Each of a carriage's two guide arms ends in a roller that runs along a steel plate. The part wanted is the post that carries this roller on the arm. Heights are from the arm's top face.

- Arm: a bar 15 mm wide, with an M5 thread under the post.
- Roller: turns on a plastic bush with 10 mm bore, 10 mm long. The middle of the roller's rim is to run at about 17 mm, which is 5 mm above the bush's lower end.
- Above: a sheet guard lies on the post, and one M5 screw from the top holds guard and post together.

The roller must stay free when that screw is tight. It may be hit with 150 N from the side. Spatter falls on it. Yearly need: 800.

The screw clamps guard, post and arm into one stack, and the roller turns on the post between them. The post is therefore a stepped sleeve, turned from free-cutting steel.

The foot is 15 mm thick, as wide as the bar, and 12 mm high, which brings the rim to its height. Above it the journal is 9.94 mm thick and 10.3 mm long. The bush is 10 mm long, so 0.3 mm stays free however tight the screw is.

A 5.5 mm hole lets the M5 screw through. The journal's wall is still 2.2 mm, and 150 N acting 5 mm above the shoulder gives only about 9 MPa.

The wide foot matters more. At the arm the hit makes 150 × 17 = 2.6 N m, and on a 7 mm radius the screw needs only about 360 N to keep the post from rocking.

The part in build123d (millimetres):

```python
"""Roller post."""

from build123d import *

RIGHT = (1, 0, 0)
FRONT = (0, -1, 0)
CLEAR = {2: 2.4, 3: 3.4, 4: 4.5, 5: 5.5, 6: 6.6}
BAR = 15
POST_H = 12
POST_TOP = 22.3
POST_D = 10
SIDE = Plane(origin=(0, 0, 0), x_dir=RIGHT, z_dir=FRONT)


def outline(corners):
    """A sketch through (x, y) or (x, y, corner radius)."""
    with BuildSketch(mode=Mode.PRIVATE) as sketch:
        with BuildLine():
            Polyline([c[:2] for c in corners], close=True)
        make_face()
        for x, y, radius in (c for c in corners if len(c) == 3):
            fillet(sketch.vertices().sort_by_distance((x, y, 0))[0], radius)
    return sketch.sketch


def spin(corners, place=Location(), mode=Mode.ADD):
    """Revolves corners (radius, z) about the z axis of a place."""
    revolve(place * (SIDE * outline(corners)), place.z_axis, mode=mode)


def stepped(start, steps, edge, inward=1):
    """One side of a turned section: steps of (diameter, end), each outside corner chamfered."""
    corners, z = [], start
    for k, (d, end) in enumerate(steps):
        r = d / 2
        for at, other, way in ((z, k - 1, 1), (end, k + 1, -1)):
            drop = inward * (r - steps[other][0] / 2) if 0 <= other < len(steps) else r
            c = edge if r and drop > edge + 0.15 else 0
            corners += [(r - inward * c, at), (r, at + way * c)][::way] if c else [(r, at)]
        z = end
    return corners


def turned(start, steps, bore=0, edge=0.4, place=Location()):
    """A turned body: outside steps, and a plain bore or steps of the bore."""
    inside = bore if isinstance(bore, list) else [(bore, steps[-1][1])]
    corners = stepped(start, steps, edge) + stepped(start, inside, min(edge, 0.3), -1)[::-1]
    spin(corners, place)


with BuildPart() as part:
    turned(0, [(BAR, POST_H), (POST_D - 0.06, POST_TOP)], CLEAR[5])

result = part.part
```
